A pipe cutter's torch rides on a sliding arm, 1,375 mm long, 60 a year. Grooved rollers, 224 mm apart, guide it on two 12 mm hardened rods along its top and bottom, 86 mm between centres. It slides 300 mm, and its head puts about 100 N up to 990 mm beyond the nearest roller. From the tip, and up from the underside: a 15.9 mm square rack, 384 mm long, lies on top with M5 screws at 785 and 1,145. The lifter sits on the front with M6 screws 12 in, at 34 and 53 up, and 5 mm dowels at 21 and 65. A torch riser sits behind with a 10 mm spigot 62 in, 49 up, and M5 15 each way, leaning 13 degrees. A gas shelf takes M5 below at 29 and 51. Lead brackets take M5 pairs on the back at 323 and 1,343, 29 and 57 up. End caps take M5 in both ends, 11 from the front, 8 and 75 up. Heads of M5 screws on the back trip a limit switch at 806 and 1,124, 43 up, and meet a stop at 798 and 1,132, 62 up. Sparks reach it.

Stiffness at 990 mm of overhang decides the section, and the rods and rack need seats along it. An extrusion in 6063-T6 gives all of that in one die; the bar is then sawn, drilled in a jig and anodised.

The section is 45 mm wide and about 95 high around a 33 x 54 mm void. Its second moment is about 1.9 million mm⁴ without the rods, so 100 N lowers the head by 100 x 990² x (990 + 224) / (3 x 69,000 x 1.9e6) = 0.30 mm, counting the arm's bending between the rollers.

Each rod's centre lies 2 mm inside the edge, so the groove's mouth is narrower than the rod and keeps it once its lips are rolled on. The rack sits in a step behind a lip 13 mm high, which sets it in line and leaves its teeth free above.

The front wall is 4 mm. The back is 8 mm, because it holds the M5 threads. The lifter's screws go in from behind through 11 mm holes in the back wall. Three shallow grooves run along the front.

CAD program (CadQuery, mm):

```python
"""Arm beam. x runs from the front face to the back, y up from the underside, z from the tail to the tip at 1,375."""

import cadquery as cq

X, Y, Z = (1, 0, 0), (0, 1, 0), (0, 0, 1)
NX, NY, NZ = (-1, 0, 0), (0, -1, 0), (0, 0, -1)
SIDES = (-1, 1)
BAR_16 = 15.875
PITCH = {3: 0.5, 4: 0.7, 5: 0.8, 6: 1, 8: 1.25, 10: 1.5, 12: 1.75, 16: 2}
CLEARANCE = {3: 3.4, 4: 4.5, 5: 5.5, 6: 6.6, 8: 9, 10: 11, 12: 13.5}
POINT = 0.3  # length of a 118 degree drill point, in diameters
LEAD_IN = 0.4  # chamfer at the mouth of a seat
DOWEL_PLAY = 0.03
TRACK_X = -950
ROD_D = 12
ROD_SUNK = 2
SWITCH_PAST = 5
GROOVED_W = 15.9
ARM_Y, ARM_Z, ARM_W, ARM_H, ARM_TIP = 1745, 988, 45, 98, 15
ARM_L = 1375
ARM_TAIL = ARM_TIP - ARM_L
ARM_STROKE, ARM_OVERRUN = 150, 10
ARM_WALL, ARM_BACK, ARM_VOID, ARM_ROD_U, ARM_ROD_V = 4, 8, (16, 70), 35, (6, 92)
ARM_GROOVES, ARM_LIP = (14, 28, 82), 3
ARM_RACK_V = 82
ARM_RACK_HOLE = 180
ARM_RACK_U = ARM_LIP + BAR_16 / 2
ARM_CAP_SCREWS = ((11, 8), (11, 75))
ARM_SIDE_V, ARM_STOP_V = 43, 62  # heights of the switch and the lead brackets, and of the end stops
BRACKET_X = (-1350, -330)
BRACKET_SCREW = (22, 14)
LIFTER_Z = 987
LIFTER_SCREW_X, LIFTER_SCREW_Z = 3, (35, 54)
LIFTER_DOWEL, LIFTER_DOWEL_Z = (5, 12), (22, 66)  # set the lifter plumb, and hold the bar inside its tube that its screws thread into
RISER_AT = (-52, 1036)
RISER_TILT = 13
RISER_SCREW = (5, 15)
RISER_SPIGOT = (10, 4)
GAS_SHELF_SCREW_X = (-14, -36)
GAS_SHELF_SCREW_U = 12


def drilled(d, points, along, depth):
    """Holes through a wall of that depth."""
    return [dict(points=points, along=along, d=d, depth=depth + 0.5)]


def clear(size, points, along, depth):
    """Clearance holes for a metric screw."""
    return drilled(CLEARANCE[size], points, along, depth)


def tapped(size, points, along, depth, through=False):
    """Threads of that depth, blind or through a wall."""
    lead = PITCH[size]
    thread = depth + 2.2 * lead * through
    return [dict(points=points, along=along, d=round(size - lead, 1), depth=thread + 2.5 * lead, tap=size, tap_depth=thread)]


def reamed(d, points, along, depth):
    """Holes to H7 through a wall, with a lead-in."""
    return [dict(points=points, along=along, d=d, depth=depth + 2.5, sink=d + 2 * LEAD_IN)]


def drill(body, holes):
    """Cuts a list of holes into the body."""
    for hole in holes:
        d, depth = hole["d"], hole["depth"]
        if hole.get("tap"):
            mouth = [(hole["tap"] / 2, 0), (hole["tap"] / 2, hole["tap_depth"]), (d / 2, hole["tap_depth"])]
        elif hole.get("sink"):
            mouth = [(hole["sink"] / 2, 0), (d / 2, (hole["sink"] - d) / 2)]
        else:
            mouth = [(d / 2, 0)]
        profile = [(0, 0), *mouth, (d / 2, depth), (0, depth + POINT * d)]
        cutter = cq.Workplane("XZ").polyline(profile).close().revolve(360, (0, 0, 0), (0, 1, 0)).val()
        for point in hole["points"]:
            place = cq.Location(cq.Plane(origin=point, normal=hole["along"]))
            body = body.cut(cq.Workplane(obj=cutter.moved(place)))
    return body


RISER = cq.Location((RISER_AT[0], ARM_Y + ARM_W, RISER_AT[1]), (0, 1, 0), -RISER_TILT)
RISER_SCREWS = [(RISER * cq.Location((RISER_SCREW[0], 0, side * RISER_SCREW[1]))).toTuple()[0] for side in SIDES]
RISER_PILOT = (RISER * cq.Location((RISER_SCREW[0], 0, 0))).toTuple()[0]
BRACKET_SCREWS = [(x + BRACKET_SCREW[0], ARM_Z + ARM_SIDE_V + side * BRACKET_SCREW[1]) for x in BRACKET_X for side in SIDES]
ARM_TARGETS = [(TRACK_X + side * (ARM_STROKE + past), ARM_Z + v) for past, v in ((SWITCH_PAST + 4, ARM_SIDE_V), (ARM_OVERRUN + 7, ARM_STOP_V)) for side in SIDES]
LIFTER_SCREWS = [(LIFTER_Z + z - ARM_Z, LIFTER_SCREW_X - ARM_TAIL) for z in LIFTER_SCREW_Z]
LIFTER_DOWELS = [(0, LIFTER_Z + z - ARM_Z, LIFTER_SCREW_X - ARM_TAIL) for z in LIFTER_DOWEL_Z]
ARM_BEAM_HOLES = (tapped(5, [(u, v, 0) for u, v in ARM_CAP_SCREWS], Z, 13) + tapped(5, [(u, v, ARM_L) for u, v in ARM_CAP_SCREWS], NZ, 13)
                  + tapped(5, [(ARM_RACK_U, ARM_RACK_V, TRACK_X + side * ARM_RACK_HOLE - ARM_TAIL) for side in SIDES], NY, ARM_RACK_V - ARM_VOID[1], through=True)
                  + tapped(5, [(GAS_SHELF_SCREW_U, 0, x - ARM_TAIL) for x in GAS_SHELF_SCREW_X], Y, 10)
                  + tapped(5, [(ARM_W, z - ARM_Z, x - ARM_TAIL) for x, z in BRACKET_SCREWS + ARM_TARGETS + [(p[0], p[2]) for p in RISER_SCREWS]], NX, ARM_BACK, through=True)
                  + drilled(RISER_SPIGOT[0] + 0.3, [(ARM_W, RISER_PILOT[2] - ARM_Z, RISER_PILOT[0] - ARM_TAIL)], NX, ARM_BACK)
                  + reamed(LIFTER_DOWEL[0] + DOWEL_PLAY, LIFTER_DOWELS, X, ARM_WALL)
                  + clear(6, [(0, *p) for p in LIFTER_SCREWS], X, ARM_WALL) + drilled(11, [(ARM_W, *p) for p in LIFTER_SCREWS], NX, ARM_BACK))  # the heads pass the back wall


def arm_profile():
    low, high = ARM_ROD_V[0] - ROD_SUNK, ARM_ROD_V[1] + ROD_SUNK
    groove, step = ARM_LIP + BAR_16 + 0.2, ARM_ROD_U - GROOVED_W / 2 - 1.5
    outline = [(0, 0), (step, 0), (step, low), (ARM_W, low), (ARM_W, high), (groove, high), (groove, ARM_RACK_V), (ARM_LIP - 0.2, ARM_RACK_V), (ARM_LIP - 0.2, ARM_H - 3), (0, ARM_H - 3)]
    void = (
        cq.Workplane("XY")
        .box(ARM_W - ARM_WALL - ARM_BACK, ARM_VOID[1] - ARM_VOID[0], ARM_L, centered=False)
        .edges("|Z")
        .fillet(3)
        .translate((ARM_WALL, ARM_VOID[0], 0))
    )
    rods = cq.Workplane("XY").pushPoints([(ARM_ROD_U, v) for v in ARM_ROD_V]).circle(ROD_D / 2).extrude(ARM_L)
    grooves = cq.Workplane("XY").pushPoints([(-0.8, v - 2) for v in ARM_GROOVES]).circle(1.8).extrude(ARM_L)
    return cq.Workplane("XY").polyline(outline).close().extrude(ARM_L).cut(void).cut(rods).cut(grooves)


beam = drill(arm_profile(), ARM_BEAM_HOLES)

result = beam
```
